Wanted: the return spring for a sprinkler's swinging arm, 300,000 a year.

Datum: the arm's pivot axis, with z = 0 where the spring's lower end rests in its anchoring slot. That slot is in the arm and the upper one is in a fixed cap, 21.1 mm higher and half a turn round. Both slots are 1.4 mm wide and go through ring walls of 16.2 mm outside diameter. They run beside the radius, not on it: at rest, with the lower slot on the +x side, both are centred on the line y = 1.75 mm. Behind them there is free room in to 4.5 mm radius. The spring surrounds both rings and must not bind on them. Outside it, the cap leaves 22 mm diameter.

Seen from above, the arm swings anticlockwise from rest, normally to about 100° and at most to 127°, about ten times a second. It needs 4 to 15 N mm at rest and 20 to 50 N mm at 90°. The spring is wet all season, with fine sand and no grease.

Room for a coil about 20 mm across and half a turn between the slots lead to 6.5 turns of 0.9 mm wire at 9.3 mm mean radius. The rate is EI/L = 193,000 × 0.0322 / 380 = 16.4 N mm/rad. The free spring is coiled 35° short of this fitted shape, so it gives 10 N mm at rest and 36 N mm at 90°.

At 127° the torque is 46 N mm and the wire sees about 650 MPa in bending. That calls for spring-hard stainless, type 301, which also stands the water.

It is coiled left-hand, so the swing winds it tighter and the ends stay hooked. The inside then shrinks from 17.7 to 16.7 mm and still clears the 16.2 mm rings. Outside it measures 19.5 mm.

Both ends are bent inward on a 1.5 mm radius, with 2.6 mm straight legs that drop into the slots. A pitch of 3.25 mm keeps the turns apart, so they don't rub or trap sand.

CAD program (FreeCAD, mm):

```python
"""Arm spring. It starts on +x and winds up clockwise; both ends are bent inward."""

import math

import FreeCAD as App
import Part
from FreeCAD import Vector

COIL_WIRE, COIL_R, COIL_PITCH, COIL_TURNS = 0.9, 9.3, 3.25, 6.5
COIL_BEND = 1.5
COIL_LEG = 2.6
COIL_TIP = COIL_R - COIL_BEND - COIL_LEG


def wire_profile(center, normal):
    return Part.Wire(Part.Circle(center, normal, COIL_WIRE / 2).toShape())


def leg(side):
    tip = Vector(COIL_TIP, side * COIL_BEND, 0)
    bend_start = Vector(COIL_TIP + COIL_LEG, side * COIL_BEND, 0)
    bend_middle = Vector(
        COIL_TIP + COIL_LEG + COIL_BEND * math.cos(math.pi / 4),
        side * COIL_BEND * math.sin(math.pi / 4),
        0,
    )
    path = Part.Wire(
        [
            Part.LineSegment(tip, bend_start).toShape(),
            Part.Arc(bend_start, bend_middle, Vector(COIL_R, 0, 0)).toShape(),
        ]
    )
    return path.makePipeShell([wire_profile(tip, Vector(1, 0, 0))], True, False)


bottom_leg = leg(1)
top_leg = (
    leg(-1)
    .rotated(Vector(0, 0, 0), Vector(0, 0, 1), -360 * COIL_TURNS)
    .translated(Vector(0, 0, COIL_PITCH * COIL_TURNS))
)

helix = Part.Wire(
    Part.makeHelix(COIL_PITCH, COIL_PITCH * COIL_TURNS, COIL_R, 0, True).Edges
)
coil = helix.makePipeShell(
    [wire_profile(Vector(COIL_R, 0, 0), Vector(0, -1, 0))], True, True
)

spring = bottom_leg.fuse(coil).fuse(top_leg).removeSplitter()

result = spring
Part.show(result)
```
